- Front member of the rectangular floor frame under a motion platform. Datum: its mid-length, on the centre line.
- At each end it meets a side member, 30 mm wide and 50 mm high, at a right angle. The frame's outside width is 1,760 mm.
- Behind it, 30 x 50 mm members butt against its inner face: one at 0, and slanting ones at ±50 and ±505 mm.
- Steel bushes for M12 floor anchors, 18 mm outside and 50 mm long, stand upright in it at ±630 mm.
- A leg's base plate rests on its top near ±714 mm. At the end of its sway travel each plate may lift with up to about 2 kN, shared by one anchor here and one in the side member.
- Indoors, on a hall floor, with spilt drinks.
- 40 a year.

The neighbours are 30 wide and 50 high, so I take rectangular tube of that size in S235, with a 2 mm wall. It is sawn, welded into the frame and powder coated with it.

Both ends are mitred at 45°. The tube measures 1,730 mm on its centre line and 1,760 mm along the outside, and the mitres leave no open tube ends at the corners.

Two 18.25 mm holes go through both walls at ±630 mm. The bushes slip in and carry the anchor's clamping force, which would otherwise crush the thin walls.

Load: 1 kN at 84 mm from the anchor is 84 N m. At the drilled section, without counting the bush, the tube has about 2,220 mm³, so the stress is 38 MPa.

The part in OpenSCAD (millimetres):

```openscad
// Base rail. The origin is on the centre line at the left end, so mid-length is at x = 865; the inner face looks toward +y.

$fn = 96;

eps = 0.01;
TUBE_W = 30;
BASE_H = 50;
TUBE_WALL = 2;
BASE_W = 1760;
SLEEVE_HOLE = 18.25;
ANCHOR_X = 630;  // every pad has an anchor on either side, which takes the pull of its two legs

length = BASE_W - TUBE_W;
start = 45;
end = -45;
w = TUBE_W;
h = BASE_H;
wall = TUBE_WALL;
r = 3;

module rounded_rectangle(w, h, r) {
    offset(r) square([w - 2 * r, h - 2 * r], center = true);
}

module tube() {
    translate([-w, 0, 0])
        rotate([90, 0, 90])
            linear_extrude(length + 2 * w)
                difference() {
                    rounded_rectangle(w, h, r);
                    rounded_rectangle(w - 2 * wall, h - 2 * wall, r - wall);
                }
}

// The plan between the two mitres
module mitred() {
    linear_extrude(h + 2, center = true)
        polygon([
            [-w * tan(start), -w],
            [length - w * tan(end), -w],
            [length + w * tan(end), w],
            [w * tan(start), w],
        ]);
}

difference() {
    intersection() {
        tube();
        mitred();
    }
    // Through both walls
    for (s = [1, -1])
        translate([length / 2 + s * ANCHOR_X, 0, 0])
            cylinder(d = SLEEVE_HOLE, h = h + 2 * eps, center = true);
}
```
